This pinion takes the torque of a robot's base motor down to a gear wheel deep in the turret. All distances are from the motor's mounting face.

- Motor shaft: 35 mm, 79 long, with a collar up to 8, a 10 mm wide key from 12 to 62, and an M8 thread in its end.
- Wheel: 79 teeth, module 2.5, centre distance 125 mm, teeth from 151 to 171.
- Support: a ball bearing 50 x 72 x 12, near face at 115, free to slide in its housing, so the pinion must hold it. The housing narrows to 64 mm from 129 on.

Peak torque is 70 N m, in both directions, at up to 3,070 rpm. It runs in grease. Motor and pinion go in together from above. 300 a year.

Centre distance and wheel leave 21 teeth. They are 22 long, so they overlap the wheel by 1 at each end. At peak the tooth force is 70 / 0.02625 = 2.7 kN, about 150 MPa at the root over the 20 in mesh, with a form factor of 2.8, which case-hardened 16MnCr5 carries easily.

The teeth begin about 70 beyond the shaft's end, so pinion and sleeve are one piece over the shaft, with a blind seat. A long M8 screw from the far end draws the seat's floor against the shaft; its head is sunk among the teeth.

The bearing slides on over the 49 sleeve, stops at a 56 shoulder and is held by a circlip. Everything beyond it passes the 64 bore. A neck of 44, below the tooth root, lets the hob run out. The blind keyway ends in a groove, where the slotting tool can clear its chip.

The model, in CadQuery:

```python
"""Swing pinion."""

import math
import cadquery as cq

EDGE = 0.5  # chamfer on turned ends and shoulders
PRESS = 0.02  # a journal stands half of this over its bearing's bore
BACKLASH = 0.03  # off each tooth's thickness
PRESSURE_ANGLE = 20
KEYS = {35: (10, 5, 3.3)}  # DIN 6885, by shaft: width, depth in shaft, depth in hub
BEARINGS = {"6910": (50, 72, 12)}
CIRCLIPS = {50: (47, 2, 2.15, 57)}  # DIN 471 by shaft: groove, thickness, groove width, free rim


def tight_journal(number):
    """k5, for a bearing's inner ring."""
    return BEARINGS[number][0] + PRESS / 2


def steps(z, *lands, edge=EDGE, inside=False):
    """The profile of a shaft or bore from z upward, one (diameter, z at its end) a land, with its outer corners chamfered."""
    way, points = -1 if inside else 1, []
    for k, (d, end) in enumerate(lands):
        for at, other, inward in ((z, k - 1, 1), (end, k + 1, -1)):
            rise = (d - lands[other][0]) * way / 2 if 0 <= other < len(lands) else math.inf
            c = 0 if rise <= 0.2 else rise if rise < edge + 0.1 else edge
            points += [(d - 2 * c * way, at), (d, at + c * inward)][::inward] if c else [(d, at)]
        z = end
    return [p for p, q in zip(points, [None, *points]) if p != q]


def bore(z, *lands, edge=EDGE):
    return steps(z, *lands, edge=edge, inside=True)


# motor shaft
shaft, shaft_length, key_length = 35, 79, 50
MOTOR_COLLAR = 8
KEY_START = 12
SLEEVE_START = MOTOR_COLLAR + 0.5  # a blind gear bears on the shaft's end, and clears its collar

# gear
module, teeth, face = 2.5, 21, 22
pitch = module * teeth / 2
tip = module * (teeth + 2)

CENTRE_LARGE_Z = 294
J1_MOTOR_Z = 465
PINION_SLEEVE_D = 49
J1_PINION_BEARING = 115
J1_PINION_END = J1_MOTOR_Z - CENTRE_LARGE_Z + 1


def gap_half(r):
    """Half the angle of an involute tooth gap at radius r."""
    angle = math.radians(PRESSURE_ANGLE)
    roll = math.acos(min(pitch * math.cos(angle) / r, 1))
    return (math.pi * module / 4 + BACKLASH / 2) / pitch - math.tan(angle) + angle + math.tan(roll) - roll


def point(r, way):
    """The point at radius r on one flank of the gap."""
    return r * math.cos(gap_half(r)), way * r * math.sin(gap_half(r))


def gap():
    """The cutter for one tooth gap, centred on +X."""
    root, top = pitch - 1.25 * module, pitch + 1.08 * module
    start = max(root + 0.45 * module, pitch * math.cos(math.radians(PRESSURE_ANGLE)))
    low, middle = (start + (top - start) * share for share in (0.04, 0.5))
    return (
        cq.Workplane("XY", origin=(0, 0, J1_PINION_END - face))
        .moveTo(*point(root, 1))
        .lineTo(*point(low, 1))
        .threePointArc(point(middle, 1), point(top, 1))
        .lineTo(point(top, 1)[0] + module, 0)
        .lineTo(*point(top, -1))
        .threePointArc(point(middle, -1), point(low, -1))
        .lineTo(*point(root, -1))
        .close()
        .extrude(face)
        .edges("|Z")
        .edges("<X")
        .fillet((0.3 + 2.4 / teeth) * module)
    )


outside = steps(
    SLEEVE_START,
    (PINION_SLEEVE_D, J1_PINION_BEARING - 6),
    (tight_journal("6910"), J1_PINION_BEARING + 12),
    (56, J1_PINION_BEARING + 18),
    (44, J1_PINION_END - face),
    (tip, J1_PINION_END),
)
# the seat, whose floor the end screw draws against the shaft, and the way for that screw
inside = bore(SLEEVE_START, (shaft, shaft_length), (9, J1_PINION_END - 9), (14.5, J1_PINION_END))

part = (
    cq.Workplane("XZ")
    .polyline([(d / 2, z) for d, z in outside + inside[::-1]])
    .close()
    .revolve(360, (0, 0, 0), (0, 1, 0))
)

# the groove in which the blind keyway ends
key_width, _, key_depth = KEYS[shaft]
relief_start, relief_width = KEY_START + key_length + 3, 4
part = part.cut(
    cq.Workplane("XY", origin=(0, 0, relief_start))
    .circle((shaft + 2 * key_depth + 1) / 2)
    .extrude(relief_width)
)

# keyway
part = part.cut(
    cq.Workplane("XY", origin=(0, 0, SLEEVE_START)).box(
        shaft / 2 + key_depth,
        key_width,
        relief_start - SLEEVE_START,
        centered=(False, True, False),
    )
)

# the groove of the circlip that lies against the bearing
clip_d, _, clip_width, _ = CIRCLIPS[50]
part = part.cut(
    cq.Workplane("XY", origin=(0, 0, J1_PINION_BEARING - clip_width))
    .circle(clip_d)
    .circle(clip_d / 2)
    .extrude(clip_width)
)

# the gaps of a spur gear that has a tooth on +X
tooth_gap = gap()
for k in range(teeth):
    part = part.cut(tooth_gap.rotate((0, 0, 0), (0, 0, 1), (k + 0.5) * 360 / teeth))

result = part
```
